In a microscope's aluminium slider, two small springs each push a lens-stop cell sideways. Each spring sits in a bore that opens on the slider's edge and needs closing.

- Bore: reamed to 2.70 mm, square to the edge, at mid thickness of a 6 mm slider.
- From the edge to the cell's flank it is 9.1 mm. The spring, 2.4 mm across, needs at least 7 mm of that and rests on the plug.
- The slider's edge runs in a guide with 0.1 mm of clearance, so nothing may stand proud.
- A sprung steel ball, 2.5 mm across and pressing with up to 9 N, rolls across the outer end of one of the two plugs whenever the slider is pushed to one of its end places. It must not catch.
- Fitted once, never removed.
- Two per instrument, 4,000 a year.

A screw would need a slot or socket, and the ball would drop into it. So the plug is a plain pin with a solid end, pressed in flush.

It is turned from stainless 303, which is harder than the slider, so the rolling ball marks it less, and it does not rust under the bore's edge.

The diameter is 2.72 mm, 0.02 mm over the bore. The length of 2 mm leaves 9.1 - 2 = 7.1 mm for the spring.

Only the inner end has a chamfer, 0.1 mm, to start it in the bore. The outer end keeps its sharp edge, so that no groove is left round it where the ball crosses.

The part in FreeCAD (millimetres):

```python
"""Spring plug."""

import FreeCAD as App
import Part
from FreeCAD import Vector

PLUG_L = 2

plug = Part.makeCylinder(1.36, PLUG_L)
top_edges = [e for e in plug.Edges if abs(e.CenterOfMass.z - PLUG_L) < 1e-6]
result = plug.makeChamfer(0.1, top_edges)

Part.show(result)
```
